The forearm of a small robot arm contains the elbow and wrist servos. Datum: the elbow axis, along y; the wrist axis is parallel, 48 mm ahead.

- Servos, laid in from above: cases 24.5 × 13.4 mm, shafts on the two axes toward +y, long ends facing each other. Case bottoms at y = −5.3, ears from 9.5 to 11.7. Ear holes lie 9.35 mm outside and 20.65 mm inside each axis, for 2.6 × 6 screws.
- On the −y side, a 7.9 mm stub on each axis from y = −20.2 to −18.1, then a 9 mm washer and M3 locknut, ending at −12.3.
- Neighbouring links: faces at y = ±24.2; cross walls 21.5 mm behind the elbow and 18.5 mm ahead of the wrist axis.
- Both leads leave at the back, with plugs of 7.9 × 2.6 mm.
- A screwed cover closes the top. Its screws are 2.3 × 8, and their seats reach 1.8 mm below the rim.
- Torque 0.3 N m per servo; 5,000 a year.

Both servos drop in from above, so the holder is an open ABS tray with 2 mm walls, moulded with its parting at the rim. It is 78 mm long and 32.3 mm wide. Its ends reach 15 mm past each axis, and their corners sweep about 17 mm, inside both cross walls.

The ears bear against the inside of the +y wall, and their screws come from outside. At stall each screw carries 0.3 N m / 30 mm = 10 N. Windows in that wall, open at the top, pass the gear ends of the cases.

On the other side, two bosses with 8.2 mm bores carry the stubs. Pockets of 9.6 mm behind them clear the washers and locknuts. These pockets are undercuts, 1.6 mm deep on the inside of the wall, so the mould needs a lifter for each, besides slides for the bosses and for the holes in three walls. About 7 mm remains between nuts and cases, and the wrist's lead runs there.

A 9 mm hole in the back wall passes the plugs, which are 8.3 mm across corners. Three posts take the cover's screws, one of them in the gap between the cases.

CAD program (build123d, mm):

```python
"""Forearm holder. The elbow axis is Y; the wrist lies along -X."""

import math
from build123d import *

WALL = 2
DRAFT = 0.5
ROOT_R = 0.5
LEAD_IN = 0.3
SMALL_L = 24.5
SMALL_W = 13.4
SMALL_AX = 6.6
SMALL_EAR_T = 2.2
SMALL_PITCH = 30
SMALL_HORN_Z = 14.7
SMALL_MID = SMALL_AX - SMALL_L / 2
SMALL_STAND = SMALL_HORN_Z - SMALL_EAR_T  # from the top of the ears to the face of the drive disc
SERVO_PLAY = 0.3
LARGE_PILOT = 1.8
WALL_GAP = 5.5
PIVOT_GAP = 4.2
BEARING_D, BEARING_L, STUB_HOLE, NUT_POCKET_D = 12.6, 1.7, 8.2, 9.6
TOP_FORK = 24.2
FORE_L, FORE_END, FORE_R = 48, 15, 2.5
FORE_TOP = SMALL_W / 2
FORE_DRIVE_Y, FORE_PIVOT_Y = TOP_FORK - SMALL_STAND, WALL_GAP + WALL - TOP_FORK + 0.1  # insides of the two long walls
EAR_SCREW_HOLE, FORE_CABLE_HOLE = 2.8, 9  # the second passes a servo plug
COVER_SINK = 1.8
COVER_BOSS_D = 5
COVER_SCREWS = [(-FORE_L / 2, 3), (-9.5, -11.5), (9.5 - FORE_L, -11.5)]
DOWN = (Align.CENTER, Align.CENTER, Align.MAX)


def lean(depth, angle=DRAFT):
    """How far a drafted face leans over that depth."""
    return depth * math.tan(math.radians(angle))


def side(y):
    """The plane square to Y at y; a sketch on it reads (x, z), and its normal is -Y."""
    return Plane.XZ.offset(-y)


def tub(length, width, radius, depth, plane=Plane.XY, blend=0):
    """A drafted block of that size on the plane, which widens as it rises from it; blend rounds its floor's edges."""
    grow = lean(depth)
    with BuildPart(mode=Mode.PRIVATE) as block:
        with BuildSketch(plane.offset(depth)):
            RectangleRounded(length + 2 * grow, width + 2 * grow, radius + grow)
        extrude(amount=-depth, taper=DRAFT)
        if blend:
            fillet(block.faces().sort_by(Axis(plane.origin, plane.z_dir))[0].edges(), blend)
    return block.part


def roots(part, z):
    """The edges where bosses stand on the flat face at that height."""
    floors = part.faces().filter_by(Plane.XY).filter_by_position(Axis.Z, z - 0.01, z + 0.01)
    return [edge for floor in floors for wire in floor.inner_wires() for edge in wire.edges()]


def bearing(x, z, face_y):
    """The boss, the pocket for washer and locknut, and the bore of a pivot in a holder's near wall."""
    boss, pocket, bore = [side(y) * Pos(x, z) * Circle(d / 2) for y, d in ((face_y, BEARING_D), (face_y + BEARING_L, NUT_POCKET_D), (face_y, STUB_HOLE))]
    mouth = side(face_y) * Pos(x, z) * Cone(STUB_HOLE / 2 - 0.1, STUB_HOLE / 2 + LEAD_IN, LEAD_IN + 0.1, align=DOWN, mode=Mode.PRIVATE)
    return (extrude(boss, amount=-BEARING_L, taper=-2, mode=Mode.PRIVATE),
            [extrude(pocket, amount=-WALL, taper=-2, mode=Mode.PRIVATE), extrude(bore, amount=-WALL, mode=Mode.PRIVATE), mouth])


FORE_Y, FORE_W = (FORE_DRIVE_Y + FORE_PIVOT_Y) / 2, FORE_DRIVE_Y - FORE_PIVOT_Y + 2 * WALL
FORE_CABLE_Y = FORE_Y - 1
FORE_SERVO_X = [SMALL_MID, -FORE_L - SMALL_MID]
FORE_EAR_X = [x + k * SMALL_PITCH / 2 for x in FORE_SERVO_X for k in (-1, 1)]


def forearm_windows():
    return [tub(SMALL_L + SERVO_PLAY, 3 * WALL, 0.2, SMALL_W, Plane((x, FORE_DRIVE_Y + 1, -FORE_TOP))) for x in FORE_SERVO_X]


length, floor = FORE_L + 2 * FORE_END, Plane((-FORE_L / 2, FORE_Y, -FORE_TOP))
outside = tub(length, FORE_W, FORE_R, SMALL_W + WALL, floor.offset(-WALL), 0.8)
inside = tub(length - 2 * WALL, FORE_W - 2 * WALL, 0.8, SMALL_W, floor, ROOT_R)
windows, boss_top = forearm_windows(), FORE_TOP - COVER_SINK
bearings = [bearing(x, 0, PIVOT_GAP - TOP_FORK) for x in (0, -FORE_L)]
with BuildPart() as holder:
    add(outside)
    add([inside, *windows], mode=Mode.SUBTRACT)
    with BuildSketch(Plane.XY.offset(-FORE_TOP)):  # bosses for the cover
        with Locations(*COVER_SCREWS):
            Circle(COVER_BOSS_D / 2 + 0.2)
    extrude(amount=FORE_TOP + boss_top, taper=DRAFT)
    fillet(roots(holder.part, -FORE_TOP), ROOT_R)
    with BuildSketch(Plane.XY.offset(boss_top)):
        with Locations(*COVER_SCREWS):
            Circle(LARGE_PILOT / 2 + 0.03)
    extrude(amount=-10.5, taper=DRAFT, mode=Mode.SUBTRACT)
    with BuildSketch(side(FORE_DRIVE_Y - 0.5)):
        with Locations(*[(x, 0) for x in FORE_EAR_X]):
            Circle(EAR_SCREW_HOLE / 2)
    extrude(amount=-2 * WALL, mode=Mode.SUBTRACT)
    for boss, hollows in bearings:
        add(boss)
        add(hollows, mode=Mode.SUBTRACT)
    with BuildSketch(Plane.YZ.offset(FORE_END - WALL - 0.2)):
        with Locations((FORE_CABLE_Y, 0)):
            Circle(FORE_CABLE_HOLE / 2)
    extrude(amount=2 * WALL, mode=Mode.SUBTRACT)

result = holder.part
```
